- Carries the three live contact arms of a 480 V breaker and swings them together through 25 degrees.
- Datum: its axis at the middle pole, contacts shut; x across, y toward the contacts, z up.
- Poles at x 0 and ±25.4. Bearings 12.2 in bore lie at x ±14.1 to ±19.1; end walls at ±31.7.
- Arms: 3 thick, z -16 to -9, with their contacts at y 47, each on a 3 mm pin at y -2, z -12.5. Each must be free to blow upward 18 degrees.
- Contact springs: 6.5 outside, 13 long, 35 N, standing on the arms at y 8.
- Drive link: 2 thick, eye 6.5, on a 3 mm pin at y 21, z 5, middle pole. It must be insulated from the arm.
- With a contact welded, two steel heels 1.2 thick at x ±11.2 must land at z 10, y -12.4 to -9.5 (behind that their corners are rounded 0.6), with up to 790 N together.
- Flexible copper ropes pass behind the middle pole.
- 4,000 a year; arc heat nearby.

The bar must insulate three phases and stay stiff when hot, so it is compression moulded in BMC, a thermoset, parted through its axis.

A 12 mm shaft runs in the bearings; at 62.8 long it has 0.3 play at each end. Each pole has a carrier 11 wide with a 3.2 slot for the arm and a 7 mm pocket for its spring. The spring acts 10 from the arm's pin and the contact 49, so 35 N gives 7.1 N there. The carrier's underside is cut away to let the arm blow up.

The middle carrier grows a beak round the link's pin. Its slot is 2.4 wide, with 2 mm of moulding left above the live spring's seat. Pin holes are drilled afterwards in a jig, so they line up.

A shoulder 23.4 wide meets the heels, and with its draft covers 1.0 of each one's thickness. Over 2 x 1.0 x 2.9 mm, 790 N is about 136 MPa, which needs a test. A relief 10 wide in its back clears the ropes.

CAD program (FreeCAD, mm):

```python
"""Crossbar."""

import FreeCAD as App
import Part
from FreeCAD import Vector
import math

T = 2
DRAFT = 0.5
CHAMFER = 0.5
SLOPE = math.tan(math.radians(DRAFT))
PIN = 3
PIN_PLAY = 0.1
CASE_W = 76.2
POLE = 25.4
POLES = (-POLE, 0, POLE)
BAR_D = 12
BAR_HALF = 31.4
CARRIER_W = 11
CARRIER_NOSE = 14
CARRIER_TOP = 7
BEAK_R = 4.5
BLOCKER_W, BLOCKER_Y, BLOCKER_TOP = 23.4, (-13, -9.5), 10
ARM_T = 3
ARM_Z = (-16, -9)
ARM_PIN = (-2, -12.5)
ARM_TAIL = -12
BLOW_OPEN = 18
CONTACT_SPRING, CONTACT_SPRING_Y = (6.5, 1, 13), 8
LINK_EYE = 6.5
LINK_PIN = (21, 5)
ROPE_RELIEF = (10, 2.2)  # width and depth of their way through the back of the crossbar's blocker


def swung(point, angle, about=(0, 0)):
    """A point of a piece that is turned by angle about its origin, which lies at about."""
    c, s = math.cos(math.radians(angle)), math.sin(math.radians(angle))
    return about[0] + point[0] * c - point[1] * s, about[1] + point[0] * s + point[1] * c


def heading(a, b):
    return math.degrees(math.atan2(b[1] - a[1], b[0] - a[0]))


def resting(a, b, u, d):
    """The height of a round of this diameter that lies at u on the line from a to b."""
    slope = math.radians(heading(a, b))
    return a[1] + (u - a[0]) * math.tan(slope) + d / 2 / math.cos(slope)


CARRIER_CHIN = resting(ARM_PIN, swung((1, 0), BLOW_OPEN, ARM_PIN), CARRIER_NOSE, ARM_Z[1] - ARM_Z[0])
THROUGH = 400


def plan(u, v, z=0):
    """A point of a profile in x and y."""
    return Vector(u, v, z)


def side(u, v, x=0):
    """A point of a profile in y and z."""
    return Vector(x, u, v)


def front(u, v, y=0):
    """A point of a profile in x and z."""
    return Vector(u, y, v)


def outline(corners, plane, offset=0):
    """A polygon; a third number rounds that corner."""
    points = [plane(c[0], c[1], offset) for c in corners]
    ends, edges = [], []
    for k, (corner, p) in enumerate(zip(corners, points)):
        radius = corner[2] if len(corner) > 2 else 0
        if not radius:
            ends.append((p, None, p))
            continue
        a = (points[k - 1] - p).normalize()
        b = (points[(k + 1) % len(points)] - p).normalize()
        half = a.getAngle(b) / 2
        middle = p + (a + b).normalize() * (radius / math.sin(half) - radius)
        ends.append((p + a * (radius / math.tan(half)), middle, p + b * (radius / math.tan(half))))
    for k, (start, middle, end) in enumerate(ends):
        edges.append(Part.LineSegment(ends[k - 1][2], start).toShape())
        if middle is not None:
            edges.append(Part.Arc(start, middle, end).toShape())
    return Part.Wire(edges)


def rect(u0, u1, v0, v1, z, radius=0):
    return outline([(u0, v0, radius), (u1, v0, radius), (u1, v1, radius), (u0, v1, radius)], plan, z)


def band(width, v0, v1, z, height, slope, radius=0, u=0):
    """A block on a rectangle at z, centred on u, that grows by slope to all sides along its height."""
    wires = []
    for rise in (0, height):
        g = abs(rise) * slope
        wires.append(rect(u - width / 2 - g, u + width / 2 + g, v0 - g, v1 + g, z + rise, radius + g if radius else 0))
    return Part.makeLoft(wires, True, True)


def parted(width, reach, u=0):
    """A block that is widest on the parting plane z = 0, with draft to both sides of it."""
    corners = [(u + way * (width / 2 - abs(v) * SLOPE), way * v) for way in (-1, 1) for v in (-reach, 0, reach)]
    return Part.Face(outline(corners, front, -THROUGH)).extrude(Vector(0, 2 * THROUGH, 0))


def blocker():
    """The crossbar's shoulder that stands under the toggle's heels for as long as a contact is shut."""
    back, edge = BLOCKER_Y
    profile = outline([(back - BLOCKER_TOP * SLOPE, 0), (back, BLOCKER_TOP), (edge, BLOCKER_TOP),
                       (0, BLOCKER_TOP + edge), (0, CHAMFER - BAR_D / 2)], side, -BLOCKER_W)
    shoulder = Part.Face(profile).extrude(Vector(2 * BLOCKER_W, 0, 0))
    shoulder = shoulder.common(parted(BLOCKER_W, BAR_D))
    relief = band(ROPE_RELIEF[0], 2 * back, back + ROPE_RELIEF[1], BLOCKER_TOP, -2 * BLOCKER_TOP, -SLOPE, 1)
    return shoulder.cut(relief)


drilled = True

(z0, z1), nose, chin = ARM_Z, CARRIER_NOSE, CARRIER_CHIN
seat, (beak, brow) = z1 + CONTACT_SPRING[2], (u + BEAK_R for u in LINK_PIN)

# A carrier for each arm: heel, fork and spring pocket. The middle one's beak takes the lower link
carriers = []
for x in POLES:
    tip, top, r = (nose, CARRIER_TOP, 2) if x else (beak, brow, BEAK_R)
    profile = outline([(ARM_TAIL + 1, z1), (-7, z1), (-6.8, z0 - 1, 2), (3, z0 - 1, 2), (4, chin), (nose, chin), (tip, 0), (tip - 0.2, top, r),
                       (-5, top, 3), (ARM_TAIL + 0.8, 0)], side, x - CARRIER_W)
    carrier = Part.Face(profile).extrude(Vector(2 * CARRIER_W, 0, 0))
    carriers.append(carrier.common(parted(CARRIER_W, -2 * z0, x)))
bar = Part.makeCylinder(BAR_D / 2, CASE_W, Vector(-CASE_W / 2, 0, 0), Vector(1, 0, 0))
bar = bar.common(parted(2 * BAR_HALF, -2 * z0))
bar = bar.multiFuse(carriers).removeSplitter()
bar = bar.fuse(blocker()).removeSplitter()

for x in POLES:
    bar = bar.cut(band(ARM_T + 2 * PIN_PLAY, -7.2, nose, -BAR_D / 2 - PIN_PLAY, z0, SLOPE, u=x))
    depth, radius = seat + BAR_D / 2, (CONTACT_SPRING[0] + 0.5) / 2
    bar = bar.cut(Part.makeCone(radius + depth * SLOPE, radius, depth, Vector(x, CONTACT_SPRING_Y, -BAR_D / 2)))

# Slot for the lower link; its floor parts the link from the live arm
for y, floor in ((nose, LINK_PIN[1] - LINK_EYE / 2 - 0.4), (nose - 3, seat + 2)):
    bar = bar.cut(band(T + 4 * PIN_PLAY + 2 * floor * SLOPE, y, beak + 1, floor, brow, SLOPE))

if drilled:
    for y, z in (ARM_PIN, LINK_PIN):
        bar = bar.cut(Part.makeCylinder(PIN / 2, 2 * THROUGH, Vector(-THROUGH, y, z), Vector(1, 0, 0)))

result = bar.removeSplitter()
Part.show(result)
```
